This part carries samples in a swing-out centrifuge at 4,600 rpm. Four per machine, 4,800 a year.

It hangs on two fixed trunnions, 28 mm across, on one axis 128 mm from the rotor's axis. Their tips are 107 mm apart. Their root fillets begin 136 mm apart, and the arms' faces are 152 mm apart. It must lift off upwards by hand and swing freely through 90 degrees inside a bowl of 241 mm radius.

Inside goes a bottle 96 mm across and 135 mm high, or a tube adapter. The inner floor should lie at least 200 mm from the rotor's axis when swung out. A cap screws on outside, thread 118 x 2, its skirt ending 30 mm above the trunnion axis. It presses a soft ring of 108 mm mean diameter onto the top edge, 40 mm above that axis.

Tubes, adapter and cap weigh 0.56 kg. Each trunnion may take 30 kN. The part is autoclaved at 121 °C.

Most of the load comes from the bucket's own mass, so I choose 7075-T6 aluminium. It weighs about 1.1 kg, and with tubes, adapter and cap pulls 28 kN on each trunnion. Steel with the same walls would pull about 62 kN.

A full bottle is too heavy for 4,600 rpm. It weighs up to 0.98 kg, with its middle 0.147 m from the rotor's axis, and pulls 0.98 x 0.147 x 482² = 33 kN. Bucket and cap add 40 kN, so each trunnion takes about 37 kN, 7 kN too much. At 4,000 rpm it takes 28 kN. The machine can't tell a bottle from tubes, so the bucket must tell the user: I have "Bottle: max. 4,000 rpm" laser-marked on the collar's side after anodising.

The bore is 98.4 mm, and the plain wall below is only 3.3 mm. Metal goes where the load enters: an oval collar, 136 mm long over the pockets and 120 mm across. It ends where the trunnions' fillets begin.

Each pocket is 28.2 mm wide, round at the top and open below, so the bucket drops on and lifts off. It leaves 3.8 mm of wall to the bore. Bearing pressure is 28,000 / (28 x 12.5) = 80 MPa.

The inner floor is 86 mm below the pivot, 214 mm from the rotor's axis. It is 11 mm thick in the middle, with an 8 mm inner corner.

Body, neck and bore are round, so they are turned from both ends. Collar and pockets are milled, then everything is hard anodised. The laser mark comes last.

CAD program (CadQuery, mm):

```python
"""Bucket."""

import cadquery as cq

PIN_D = 28
PIN_TIP = 53.5
BUCKET_BORE, BUCKET_D, BUCKET_RIM, BUCKET_FLOOR, BUCKET_BASE, FLOOR_CORNER = 98.4, 105, 40, -86, -97, 8
COLLAR, COLLAR_D, COLLAR_TOP, COLLAR_Z, WAIST_Z, RELIEF_R = (136, 120), 138, 28, 4, -28, 2  # oval, thickest at the pockets
POCKET_W, POCKET_FLOOR, POCKET_CORNER = PIN_D + 0.2, PIN_TIP - 0.5, 2
NECK_D = 118


def outline(*corners):
    """A closed outline; a corner's third number is its radius."""
    points = [c[:2] for c in corners]
    shape = cq.Sketch().polygon(points + points[:1])
    for x, y, radius in (c for c in corners if len(c) == 3):
        shape = shape.reset().vertices(cq.selectors.NearestToPointSelector((x, y, 0))).fillet(radius)
    return shape.reset()


def turned(*corners):
    """A solid of revolution about z from its half section (r, z)."""
    return cq.Workplane("XZ").placeSketch(outline(*corners)).revolve(360, (0, 0, 0), (0, 1, 0))


BUCKET_NECK = [(NECK_D / 2 - 1.2, BUCKET_RIM), (NECK_D / 2, BUCKET_RIM - 1.2), (NECK_D / 2, COLLAR_TOP + 2 * RELIEF_R),
               (NECK_D / 2 - 1.5, COLLAR_TOP + 3.25, RELIEF_R), (NECK_D / 2 - 1.5, COLLAR_TOP, RELIEF_R), (COLLAR_D / 2, COLLAR_TOP)]
BUCKET_BODY = [(0, BUCKET_BASE), (15, BUCKET_BASE), (BUCKET_D / 2, BUCKET_BASE + 5, 12), (BUCKET_D / 2, WAIST_Z), (COLLAR_D / 2, COLLAR_Z)]
BUCKET_INSIDE = [(BUCKET_BORE / 2 + 0.8, BUCKET_RIM), (BUCKET_BORE / 2, BUCKET_RIM - 0.8), (BUCKET_BORE / 2, BUCKET_FLOOR, FLOOR_CORNER), (0, BUCKET_FLOOR)]

collar = cq.Workplane("XY").slot2D(*COLLAR, 90).extrude(100, both=True)  # laser-marked on its side: "Bottle: max. 4,000 rpm"

pocket = (  # open below, it hangs on a trunnion
    cq.Workplane("XZ", origin=(0, -POCKET_FLOOR, PIN_D / 2 - 40))
    .slot2D(80, POCKET_W, 90)
    .extrude(20)
    .faces(">Y")
    .edges()
    .fillet(POCKET_CORNER)
)

bucket = (
    turned(*BUCKET_BODY, *BUCKET_NECK[::-1], *BUCKET_INSIDE)
    .intersect(collar)
    .cut(pocket)
    .cut(pocket.rotate((0, 0, 0), (0, 0, 1), 180))
)

result = bucket
```
